A lift shaft runs across the top of a gantry in two UCP207 pillow blocks. Each block needs a stand on the side beam below it.

Datum: the beam's top face and its centreline. The beam is a tube 100 mm wide with a 3 mm wall. The shaft's axis is 97.6 mm up, over the centreline. The block's own centre height is 47.6 mm, its foot is 167 x 48, and its M14 bolts are 127 mm apart along the beam. Bolts are 45 mm long with lock nuts, and a fitter must get a spanner to the nuts. A stiffener 50 mm wide, 6 thick and 50 high stands on the beam against the stand's outer side, midway between the bolts, and is welded to both.

Load: 1,950 N down, with up to 1,600 N along the beam from the drive chain. 240 needed a year.

The block's foot must sit 97.6 - 47.6 = 50 mm above the beam. A solid pad would leave nowhere for nuts, and the beam's wall is too thin to thread. So I lay a channel on its side: 50 high, 60 wide, 6 mm thick. The lower flange is welded to the beam, the upper one carries the block, and the open side lets the spanner in beside the stiffener.

Each bolt hole is 15.5 mm, through the upper flange only, on the middle of its width. The 38 mm between the flanges holds the nut and the bolt's end.

Without the stiffener's help, the flange works as a cantilever from the web: 1,950 N x 24 mm = 47 N m over 180 mm of length, or 43 MPa in S235. The chain's 1,600 N pulls 47.6 mm above the flange, and these 76 N m shift 600 N from one bolt to the other, 127 mm away. The half that takes more then carries 975 + 600 = 1,575 N: 38 N m over 90 mm, or 70 MPa, still far below the yield point of 235. The 180 mm length supports the whole 167 mm foot. No rolled channel 50 mm high has flanges 60 wide, so it is made of three strips of 6 mm plate: two flanges of 60 and a web of 38 between them, welded right through at both corners, then drilled. It needs no bending or milling.

The part in CadQuery (millimetres):

```python
"""Pedestal. A channel on its side; a UCP207 pillow block stands on the upper flange.

x points up, with the beam's top face at x = -25; the beam's centreline runs along z at y = 30.
"""

import cadquery as cq

ENDS = (-1, 1)  # a bolt hole on either side of the middle
M14_CLEAR = 15.5
UCP207_BOLTS = 127
PEDESTAL_H = 50
PEDESTAL_W = 60
PEDESTAL_L = 180
PEDESTAL_T = 6
PEDESTAL_HOLES = [(PEDESTAL_W / 2, PEDESTAL_L / 2 + s * UCP207_BOLTS / 2) for s in ENDS]

channel = (
    cq.Workplane("XY")
    .box(PEDESTAL_H, PEDESTAL_W, PEDESTAL_L, centered=(True, False, False))
    .cut(
        cq.Workplane("XY", origin=(0, PEDESTAL_T, 0))
        .box(PEDESTAL_H - 2 * PEDESTAL_T, PEDESTAL_W, PEDESTAL_L, centered=(True, False, False))
    )
)

result = (
    channel
    .copyWorkplane(cq.Workplane("YZ", origin=(PEDESTAL_H / 2, 0, 0)))
    .pushPoints(PEDESTAL_HOLES)
    .hole(M14_CLEAR, PEDESTAL_T)
)
```
